A live 3 V strip runs along the inside of an earthed flashlight barrel, and something must keep the two apart. x = 0 is the switch housing's rivet, forward positive; radii are from the barrel's axis.

The barrel's bore has 19.0 mm radius. The plastic liner inside it has 17.7 mm radius outside. In that gap must also fit the flat strip, 5 mm wide and 0.3 mm thick, and 0.3 mm rivet heads on its inner face. The strip starts at x = 22 and leaves the wall at x = 48. Two nylon sleeves, 3.4 mm across, come through the barrel at x = 26 and 31.9.

An earthed hook, 6.4 mm wide, lies in a 7.2 mm wide window from x = 36.5 and ends at x = 45.5. A bead narrows the bore from x = 47; the window runs on through it to x = 52.5 and lets the strip past. The piece goes in through the barrel's front before the strip. Make 250,000 a year.

The gap decides the thickness. Of 1.3 mm, strip and rivet head take 0.6 mm, and a flat 5 mm strip in this curve stands off by another 0.17 mm. That leaves 0.53 mm, so I use 0.5 mm fibre card, cut on a steel-rule die and curved hot to the bore. At 3 V, any dry sheet of that thickness insulates; card is cheap to cut and stiff enough to push into place.

It is 10 mm wide, 2.5 mm beyond the strip on each side, and covers the window's full width. It runs from x = 20 to 46: 2 mm behind the strip's end, 0.5 mm past the hook and 1 mm short of the bead. Where the strip passes the bead, the window leaves 1.1 mm of air on each side of it.

Two 3.5 mm holes take the nylon sleeves, which then hold the card in place without cement. The web between them is 2.4 mm, narrow but unloaded.

The model, in FreeCAD:

```python
"""Strip insulator."""

import FreeCAD as App
import Part
from FreeCAD import Vector
from math import cos, sin

SHELL = 0.5
BARREL_D = 40
RIB_PITCH = 2.55
RIB_H = 0.5
BORE_R = BARREL_D / 2 - RIB_H - SHELL
BUTTON_AT = 12.5 * RIB_PITCH
TERMINALS = (26, BUTTON_AT)
FIBRE_T, FIBRE_W, FIBRE_FROM, FIBRE_TO = 0.5, 10, 20, 46
SLEEVE_HOLE = 3.5
FIBRE_ARC = FIBRE_W / (BORE_R - FIBRE_T / 2)  # radians

inner_r = BORE_R - FIBRE_T
s, c = sin(FIBRE_ARC / 2), cos(FIBRE_ARC / 2)

outer_a = Vector(FIBRE_FROM, -BORE_R * s, BORE_R * c)
outer_b = Vector(FIBRE_FROM, BORE_R * s, BORE_R * c)
inner_a = Vector(FIBRE_FROM, -inner_r * s, inner_r * c)
inner_b = Vector(FIBRE_FROM, inner_r * s, inner_r * c)

profile = Part.Wire([
    Part.Arc(outer_a, Vector(FIBRE_FROM, 0, BORE_R), outer_b).toShape(),
    Part.LineSegment(outer_b, inner_b).toShape(),
    Part.Arc(inner_b, Vector(FIBRE_FROM, 0, inner_r), inner_a).toShape(),
    Part.LineSegment(inner_a, outer_a).toShape(),
])
insulator = Part.Face(profile).extrude(Vector(FIBRE_TO - FIBRE_FROM, 0, 0))

sleeve_holes = [
    Part.makeCylinder(SLEEVE_HOLE / 2, BARREL_D / 2, Vector(x, 0, 0))
    for x in TERMINALS
]

result = insulator.cut(sleeve_holes)
Part.show(result)
```
